Two bearings of a tool holder's input shaft sit in a bore with a sleeve between them. Something must clamp their outer rings against the shoulder at the far end, and come out again for service. Distances count from the outer face of the nearer bearing, towards the gear.
- Bearing: outer ring 35 mm outside; its face is free from 31 mm outward. Everything inside that turns.
- Housing: the 35 mm seat runs on for 1 mm, then an M38 x 1 thread can be used from 3 to 8.5 mm.
- A 24 mm gear hub turns in the middle at up to 6,000 rpm. The gear's teeth, 43.5 mm across, begin at 9 mm. The gear is fitted afterwards.
- The spur drive gives no net thrust, but it reverses, and the clamping must hold.
- Grease all round; 300 a year.

A threaded ring does this in the 9 mm available. I turn it from 42CrMo4, mill its notches, tumble it and blacken it.

It is 8 mm long, so it ends 1 mm short of the gear's teeth. The first 2 mm is a plain nose of 34.5 mm, which enters the 35 mm seat and presses on the outer ring. The M38 x 1 part starts behind it and stays 1 mm clear of the step in the housing. Without that gap the ring could tighten on the housing and leave the bearings loose. About 4.3 mm of thread engages.

The 31.5 mm bore leaves 3.75 mm all round the turning hub. A 30 mm bore would clear the hub too, but it is too small for the bearing. Its chamfer would open it to only 30.6 mm at the nose, which would so reach 0.2 mm a side over the parts that turn inside 31 mm, and could rub on them. With 31.5 mm, the chamfer opens the bore to 32.1 mm, and a face 0.9 mm wide still presses on the outer ring.

Four notches, 5 mm wide and 2 mm deep, take a face wrench. They lie in the end that faces the gear, which is open while the gear is still off. Thread locker holds the setting when the drive reverses.

The model, in CadQuery:

```python
"""Retaining ring."""

import cadquery as cq

INPUT_BEARING = (35, 10, 5.2, 13)  # 7003: outside, width, ball diameter, number of balls
INPUT_SEAT_D = INPUT_BEARING[0]
RETAINER_THREAD, RETAINER_W, RETAINER_SLOT_W, RETAINER_SLOT_DEPTH = 38, 8, 5, 2  # M38 x 1; clamps the outer rings and their sleeve on the housing's shoulder

collar = cq.Workplane("XY").circle((INPUT_SEAT_D - 0.5) / 2).extrude(2)

ring = (
    cq.Workplane("XY", origin=(0, 0, 2))
    .circle(RETAINER_THREAD / 2)
    .extrude(RETAINER_W - 2)
    .edges("%CIRCLE")
    .chamfer(0.7)
    .union(collar)
    .faces(">Z")
    .workplane()
    .hole(31.5)  # clears the bearing's turning parts
    .faces("<Z")
    .edges()
    .chamfer(0.3)
    .faces(">Z")
    .edges(cq.selectors.RadiusNthSelector(0))
    .chamfer(0.3)
)

slot = cq.Workplane("XY", origin=(0, 0, RETAINER_W)).box(
    2 * RETAINER_THREAD, RETAINER_SLOT_W, 2 * RETAINER_SLOT_DEPTH
)
ring = ring.cut(slot).cut(slot.rotate((0, 0, 0), (0, 0, 1), 90))

result = ring
```
